Datum: underside of the dock's cover plate, at the centre of the contact's window; z up, mm.

- Carries one charging contact of a robot's dock and lets it give way under the robot.
- Window: 14.5 × 27.5, through a plate 1.8 thick. Below it is a pocket of 18 × 31.
- Contact: nickel-plated brass strip, 9 wide and 0.3 thick. Its flat top is about 20 long; two legs point down, with inner faces at y ±10.2, and their ends can be folded.
- The contact must stand about 2 above the plate at rest, and sink flush.
- Spring: 5 outside, 10 long when free, 0.38 N/mm, standing on a floor at z −5.4. Wanted at rest: 1 N.
- Fixed stops at x ±7.4 reach up to z −3.2; travel is 2.
- 0.6 A at 19 V.
- 200,000 a year, two in each dock.

To give 1 N, the spring must be squeezed by 2.6 mm, to 7.4. From a floor at z −5.4 that puts its upper seat at z 2, inside the carrier. The carrier is therefore a hollow cap with a roof 1.4 mm thick and its top at z 3.4. With the strip on it, the contact stands 1.9 mm above the plate.

The body is 14 × 27 mm, 0.25 mm clear of the window on each side. A flange of 17 × 30 mm catches 1.25 mm under the plate's edge. It is 1.2 mm thick, so it meets the stops after 2 mm.

Two slots, 9.3 × 1.2 mm, let the contact's legs through, and the ends are folded under the roof. Chamfers at the slots make room for the strip's bends.

ABS insulates, and a small two-plate mould forms it all without slides.

The part in CadQuery (millimetres):

```python
"""Contact carrier."""

import cadquery as cq

DRAFT = 1
CARRIER = (14, 27)
DOCK_CONTACT, DOCK_CONTACT_W = dict(t=0.3, r=0.5, run=(1.3, -90, 0.4, -90, 19.4, -90, 0.4, -90, 1.3)), 9


def tile(width, length, r):
    return cq.Sketch().rect(width, length).vertices().fillet(r)


CARRIER_H = 3.4  # over its flange

w, l = CARRIER
span_y = DOCK_CONTACT["run"][4] / 2 + DOCK_CONTACT["r"]

flange = cq.Workplane("XY").workplane(offset=-1.2).placeSketch(tile(w + 3, l + 3, 3)).extrude(1.2)
body = cq.Workplane("XY").placeSketch(tile(w, l, 2.5)).extrude(CARRIER_H, taper=DRAFT)
pocket = (
    cq.Workplane("XY")
    .workplane(offset=-1.2)
    .placeSketch(tile(w - 3, l - 3, 1))
    .extrude(CARRIER_H - 1.4 + 1.2, taper=DRAFT)
)
slots = (
    cq.Workplane("XY")
    .pushPoints([(0, span_y + 0.55), (0, -span_y - 0.55)])
    .rect(DOCK_CONTACT_W + 0.3, 1.2)
    .extrude(CARRIER_H)
)

result = (
    flange.union(body)
    .edges(">Z")
    .fillet(0.8)
    .cut(pocket)
    .cut(slots)
    .edges("|X")
    .filter(lambda e: abs(abs(e.Center().y) - span_y) < 0.1)
    .chamfer(0.4)
)
```
